A robot's two largest joints each need a body that holds the motor and anchors the gear's fixed cup. That makes 600 a year.

Levels run backward from the output bearing's rear face:

- The bearing has a centring spigot of 132 mm, 1.5 mm long. It and this body are clamped by 20 M4 screws on a 143 mm circle against a housing shoulder at 5 mm.
- The housing is bored 151 mm ahead of the shoulder. Behind it, one joint's housing is bored 126 mm and the other's is cast 128 mm wide.
- The gear cup seats at 5 mm, with a 64 mm boss and 16 M6 screws on a 54 mm circle.
- The stator is 115 mm in diameter and lies from 22.5 to 47.5 mm. Its windings reach 6.5 mm further at each end.
- An end shield, 119 mm across and 9 mm thick, closes the rear at 56 mm.
- A 35 x 42 x 4 mm seal keeps gear grease from the motor.

Peak torque is 730 N m. The stator's heat must reach the housing.

Gear, bearing, stator and rotor must share one axis, so one turned piece carries all their seats. 7075-T6 gives strong threads and conducts the stator's heat out to the flange.

A web separates gear from motor. Under the cup it is 10 mm thick and fully threaded for the M6 screws. By friction at 0.15 each needs 730 / (16 x 0.027 x 0.15) = 11.3 kN, which a class 12.9 screw can give. The seal sits in the web's rear, and the windings end 1 mm behind it.

The flange is 5 mm thick. A 132 mm recess centres it on the bearing's spigot. Its outside is only 150.6 mm, so the housing does not centre it a second time.

The stator is bonded into a bore of 115.05 mm, against a ledge. The wall round it is 4.5 mm, and the 124 mm outside clears the bored housing by 1 mm and the cast one by 2 mm. Three countersunk radial screws hold the end shield without adding to the diameter.

The part in build123d (millimetres):

```python
"""Large motor case. The output bearing's rear face is at z = -39, and the brief's levels run from there toward -z."""

import math
from types import SimpleNamespace as Sizes
from build123d import *

PLAY = 0.04  # off a spigot in its H7 bore
WIDE_PLAY = 0.1  # the same, over 100 across
NIP = 0.1  # a clamped bearing stands proud of its seat
BOND = 0.05  # glue gap on a diameter
LEAD = 0.5  # lead-in chamfers
PITCH = {3: 0.5, 4: 0.7, 5: 0.8, 6: 1, 8: 1.25, 10: 1.5}
CLEAR = {3: 3.4, 4: 4.5, 5: 5.5, 6: 6.6, 8: 9, 10: 11}
HEAD_D = {3: 5.5, 4: 7, 5: 8.5, 6: 10, 8: 13, 10: 16}  # ISO 4762
LARGE = Sizes(
    name="Large", outside=156, bore=126, seal=(152, 8), band=16, case=124, web=10, shield=9, tube=(21.5, 19), shaft_bore=25, board=120, board_flats=99, posts=(94, 25), leads=(102, 11), feeds=3,
    gear=Sizes(size=40, d=135, wide=17, pilot=(110, 4), pitch=101.6, cup=46, boss=64, boss_bore=36, boss_t=10, hub=22, grams=(850, 320, 440), torques=(345, 484, 738)),
    cross=Sizes(bore=105, d=151, wide=13.5, pitch=124, roller=6, head=132, drop=10.5, grams=(730, 555), kilonewtons=50),
    motor=Sizes(d=115, stack=25, wind=6.5, gap_d=87, bore=72, rim=2.8, slots=24, poles=28, grams=(549, 370, 367), torque=4.3, rpm=2750),
    brake=Sizes(d=84, long=18, seat=35, torque=5, watts=12, grams=480), front=(30, 42, 7), neck=(35, 42, 4), rear=(40, 52, 7), tail=(30, 37, 4), ring=(44.5, 18.5, 2), flange=(142, 15.5, 50, 24),
    dowel=(6, 20), mount=(4, 30, 20, 143), spline=(6, 30, 12, 120), cup=(6, 20, 16, 54), rim=(5, 16, 12), face=(8, 30, 8, 88), clamp=5, clamp_ring=(70, 102), trunk=6.6, tongue=44, masts=(0, 85), spring=(0.5, 3))
MEDIUM = Sizes(
    name="Medium", outside=108, bore=88, seal=(103, 4), band=13, case=86, web=7, shield=9, tube=(13.5, 11), shaft_bore=16, board=84, board_flats=84, posts=(66, 17), leads=(68, 7.5), feeds=2,
    gear=Sizes(size=32, d=96, wide=14, pilot=(94, 2), pitch=81.3, cup=40, boss=52, boss_bore=24, boss_t=5, hub=18, grams=(340, 165, 230), torques=(178, 281, 433)),
    cross=Sizes(bore=84, d=100, wide=10, pitch=92, roller=3, drop=1, grams=75, kilonewtons=18),
    motor=Sizes(d=76, stack=25, wind=5, gap_d=54, bore=40, rim=2, slots=18, poles=20, grams=(277, 155, 200), torque=2, rpm=3800),
    brake=Sizes(d=58, long=13, seat=22, torque=2, watts=7, grams=195), front=(20, 32, 7), neck=(22, 28, 4), rear=(25, 37, 7), tail=(20, 27, 4), ring=(34, 13.5, 1.5), flange=(97, 11.5, 38, 20),
    dowel=(4, 12), mount=(3, 20, 18, 92), spline=(3, 10, 16, 89), cup=(5, 12, 14, 43), rim=(4, 12, 16), face=(5, 20, 10, 56), clamp=4, clamp_ring=(44, 66), trunk=5, tongue=33, masts=(0, 22), spring=(0.4, 2.2))
SMALL = Sizes(
    name="Small", outside=80, bore=62.5, seal=(76, 4), band=10, case=60, web=13, shield=7, tube=(10.5, 8), shaft_bore=12, board=61, board_flats=61, posts=(48, 20), leads=(47, 5.5), feeds=1,
    gear=Sizes(size=17, d=60, wide=6.5, pilot=(48, 2.5), pitch=43.2, cup=28, boss=31, boss_bore=18, boss_t=4, hub=11, grams=(75, 28, 38), torques=(31, 51, 70)),
    cross=Sizes(bore=45, d=75, wide=8, pitch=57, roller=3, head=61, drop=7, grams=(125, 110), kilonewtons=12),
    motor=Sizes(d=50, stack=14, wind=4, gap_d=35, bore=26, rim=1.6, slots=18, poles=20, grams=(69, 43, 49), torque=0.42, rpm=3800),
    brake=Sizes(d=40, long=13, seat=16, torque=0.5, watts=5, grams=85), front=(15, 24, 5), neck=(17, 23, 3), rear=(17, 26, 5), tail=(15, 21, 4), ring=(29, 11.25, 1.28), flange=(70, 9, 29, 16),
    dowel=(3, 8), mount=(3, 20, 6, 69), spline=(3, 14, 8, 54), cup=(3, 10, 12, 25), rim=(3, 8, 8), face=(4, 10, 6, 39), clamp=0, trunk=3.6, tongue=26.5, masts=(18, 7.5), spring=(0.3, 1.8))
SPLINE_TOP = 2  # the circular spline's front face
CASE_FLANGE, CASE_PILOT = 5, 1.5  # the motor case's flange, and how far the output bearing enters it
MEDIUM_CASE = Sizes(flange=18, sunk=6, land=12)  # its flange runs back to the cup's floor, over sunk screws; the length of the housing's narrow bore behind it, round their threads
BOARD_T = 1.6
BRAKE_PLATE = 1.5  # the brake's friction plate, which the board's standoffs clamp
RING_OFF = 1.3
BRIDGE = Sizes(post=7, t=5, arm=7)  # over the board; it carries the bearing of the output's pole ring
MOTOR_LEADS = 120
for j in (LARGE, MEDIUM, SMALL):  # levels along each joint
    j.z_spline = SPLINE_TOP - j.gear.wide
    j.z_cross = j.z_spline - j.cross.drop
    j.z_case = j.z_cross - j.cross.wide
    j.z_seat = j.z_case - (MEDIUM_CASE.flange if j is MEDIUM else CASE_FLANGE)
    j.z_mount = j.z_case - MEDIUM_CASE.sunk if j is MEDIUM else j.z_cross
    j.z_boss = SPLINE_TOP - j.gear.cup
    j.z_stack = j.z_boss - j.web - 1 - j.motor.wind
    j.z_shield = j.z_stack - j.motor.stack - max(j.motor.wind + 2, 7)
    j.z_rear = j.z_shield + NIP - j.rear[2]
    j.z_brake = j.z_shield - j.shield
    j.z_board = j.z_brake - BRAKE_PLATE - j.posts[1]
    j.z_ring = j.z_board - BOARD_T - RING_OFF
    j.z_bridge = j.z_board - BOARD_T - BRIDGE.post
    j.z_hub = j.z_bridge - j.tail[2] - 0.3
    j.board_at = Pos(0, 0, j.z_board) * Rot(0, 0, MOTOR_LEADS) * Rot(180, 0, 0)
    j.z_rim = (j.flange[1] + SPLINE_TOP) / 2
    j.shield_d = j.case - 5
    j.floor = j.face[1] - j.clamp - j.flange[1] + SPLINE_TOP + 1.5  # wall that is screwed to a face flange
DOWN = (Align.CENTER, Align.CENTER, Align.MAX)


def polar(r, angle, z=0):
    return (r * math.cos(math.radians(angle)), r * math.sin(math.radians(angle)), z)


def outline(points):
    """A closed half section from (diameter, z) corners, as (diameter, z, point on the arc that leads there).
    A third figure is a chamfer at that corner or, if negative, a radius; ("arc", d, z) is a point on an arc to the next corner."""
    path, via = [], None
    for k, p in enumerate(points):
        if p[0] == "arc":
            via = p[1:]
            continue
        if len(p) == 2:
            path.append((*p, via))
        else:
            here = Vector(p[0] / 2, p[1])
            a, b = ((Vector(q[0] / 2, q[1]) - here).normalized() for q in (points[k - 1], points[(k + 1) % len(points)]))
            half = math.radians(a.get_angle(b)) / 2
            leg = p[2] if p[2] > 0 else -p[2] / math.tan(half)
            start, end, mid = here + a * leg, here + b * leg, here - (a + b).normalized() * p[2] * (1 / math.sin(half) - 1)
            path += [(2 * start.X, start.Y, None), (2 * end.X, end.Y, (2 * mid.X, mid.Y) if p[2] < 0 else None)]
        via = None
    return path


def half_section(points):
    path = outline(points)
    with BuildSketch(Plane.XZ) as section:
        with BuildLine():
            for (d0, z0, _), (d1, z1, via) in zip(path, path[1:] + path[:1]):
                if via:
                    ThreePointArc((d0 / 2, z0), (via[0] / 2, via[1]), (d1 / 2, z1))
                else:
                    Line((d0 / 2, z0), (d1 / 2, z1))
        make_face()
    return section.sketch


def sliding(bore):
    return bore - (WIDE_PLAY if bore > 100 else PLAY)


def on_circle(count, circle, z, start=0, turn=Location()):
    return [Pos(*polar(circle / 2, start + 360 * k / count, z)) * turn for k in range(count)]


def on_rim(count, d, z, start=0):
    """Places round a cylinder, with Z pointing outward."""
    return [Rot(0, 0, start + 360 * k / count) * Pos(d / 2, 0, z) * Rot(0, 90, 45) for k in range(count)]


def holes(name, kind, d, depth, places, blind=False, sunk=0, pitch=None, paired=False):
    """A pattern of holes along -Z of each place. kind: plain, ream, tap, counterbore or countersink; for the last three d is the thread."""
    pitch = pitch or PITCH.get(d)
    hole = Sizes(name=name, kind=kind, d=d, depth=depth, places=places, blind=blind, sunk=sunk, pitch=pitch, paired=paired, drill=d, deep=depth)
    if kind == "tap":
        hole.drill, hole.deep = round(d - pitch + 0.001, 1), depth + 2 * pitch
    elif kind in ("counterbore", "countersink"):
        hole.drill, hole.head = CLEAR[d], HEAD_D[d] + 0.5 if kind == "counterbore" else 2.24 * d + 2 * sunk
    return hole


def drill(patterns):
    """Cuts hole patterns from the part that is being built."""
    for h in patterns:
        with Locations(*h.places):
            if h.kind == "counterbore":
                CounterBoreHole(h.drill / 2, h.head / 2, h.sunk, h.depth)
            elif h.kind == "countersink":
                CounterSinkHole(h.drill / 2, h.head / 2, h.depth, 90)
            else:
                Cylinder(h.d / 2, h.depth, align=DOWN, mode=Mode.SUBTRACT)
            if h.kind == "tap" and h.blind:
                Cylinder(h.drill / 2, h.deep, align=DOWN, mode=Mode.SUBTRACT)


def mount_screws(j, z):
    return on_circle(*j.mount[2:], z, 90)


def motor_case_section(j):
    """The output bearing and the flexspline each have a recess in its front, and its flange is free in the housing; the medium one's flange shares the bearing's seat instead."""
    web, seat, ledge, pilot = j.z_boss - j.web, j.motor.d + BOND, j.motor.d - 2 * j.motor.rim + 2, j.z_case - CASE_PILOT - 0.2
    if j is MEDIUM:
        flange, chamber, mouth = sliding(j.cross.d), j.cross.bore, [(j.cross.bore, j.z_case, 0.3)]
    else:
        flange, chamber, mouth = j.cross.d - 0.4, j.case - 6, [(j.case - 6, pilot), (j.cross.head, pilot), (j.cross.head, j.z_case, 0.3)]
    return [(flange, j.z_case, LEAD), (flange, j.z_seat, LEAD), (j.case, j.z_seat), (j.case, j.z_brake, LEAD), (j.shield_d, j.z_brake, LEAD),
            (j.shield_d, j.z_shield), (seat, j.z_shield, LEAD), (seat, j.z_stack), (ledge, j.z_stack), (ledge, web), (j.neck[1], web, 0.3), (j.neck[1], web + j.neck[2]),
            (j.gear.boss_bore, web + j.neck[2]), (j.gear.boss_bore, j.z_boss), (j.gear.boss, j.z_boss), (j.gear.boss, j.z_boss + 1.5, 0.3), (chamber, j.z_boss + 1.5), *mouth]


def shield_screws(j, d):
    return on_rim(3, d, j.z_shield - j.shield / 2 + 0.7, 30)


def motor_case_holes(j):
    deep, m = min(j.cup[1] - j.gear.boss_t + 1, j.web), j.mount[0]
    return [holes("joint screws", *(("counterbore", m) if j is MEDIUM else ("plain", CLEAR[m])), j.z_case - j.z_seat, mount_screws(j, j.z_case), sunk=j.z_case - j.z_mount),
            holes("flexspline screws", "tap", j.cup[0], deep, on_circle(*j.cup[2:], j.z_boss), blind=deep < j.web),
            holes("shield screws", "countersink", 3, 3.5, shield_screws(j, j.case), sunk=0.1)]


j = LARGE
points = motor_case_section(j)
patterns = motor_case_holes(j)

with BuildPart() as piece:
    revolve(half_section(points), Axis.Z)
    drill(patterns)

result = piece.part
```
